- Job: carries the foot of a boom's lift actuator, under the front deck of a walk-behind glass lifter.
- Datum: the machine's centreline, at the underside of the 5 mm deck plate.
- It joins two chassis rails, 60 x 120 mm tubes on edge, whose inner faces are 240 mm either side of the centreline and whose tops touch the deck.
- The actuator's foot stands on the deck right above, with its load within 31 mm of the centreline.
- Four M12 nuts hang under the deck, 52 mm ahead of and behind the member's middle and 65 mm to either side. They are 21 mm over corners.
- Load: 15 kN mostly downward in work, 23 kN if the actuator stalls.
- Nothing may hang lower than 126 mm below the deck.
- Wet, dusty building sites; painted with the chassis.
- 20 a year.

This is a short beam, 480 mm between the rails, with its load in the middle. A stalled actuator gives 23 kN x 480 / 4 = 2.8 kN m.

I use the rails' own section, 60 x 120 x 4 tube in S355, set on edge. Its modulus of about 40 cm³ puts the stress at 69 MPa. It ends level with the rails below, so it costs no ground clearance, and it needs no extra stock size.

At 60 mm wide it stays about 11 mm clear of the nuts on both sides, so a socket still gets on.

The ends are sawn square and welded to the rails all round. The side walls meet the rails' flat sides. The top and bottom walls meet their 8 mm corner radii, where the weld fills a gap that opens from 1 mm at the wall's inside to 8 mm at its outside; on top it is dressed flush for the deck. That shuts the tube, so one 6 mm hole in the middle of a side wall lets the hot air out during welding.

CAD program (OpenSCAD, mm):

```openscad
// Shoe member. x runs along it, across the machine; the origin is at its middle, 60 mm below the deck's underside.

$fn = 96;

RAIL_W = 60;
RAIL_H = 120;
RAIL_WALL = 4;
VENT_D = 6;  // lets the air out of a tube that is welded shut
TONGUE_W = 600;
FAR = [-90, 0, 0];

length = TONGUE_W - 2 * RAIL_W;

module rounded_rectangle(width, height, radius) {
    offset(r = radius)
        square([width - 2 * radius, height - 2 * radius], center = true);
}

// EN 10219 hollow section, across x.
module box_section(width, height, wall) {
    difference() {
        rounded_rectangle(width, height, 2 * wall);
        rounded_rectangle(width - 2 * wall, height - 2 * wall, wall);
    }
}

difference() {
    rotate([90, 0, 90])
        linear_extrude(height = length, center = true)
            box_section(RAIL_W, RAIL_H, RAIL_WALL);
    rotate(FAR)
        cylinder(d = VENT_D, h = RAIL_W);
}
```
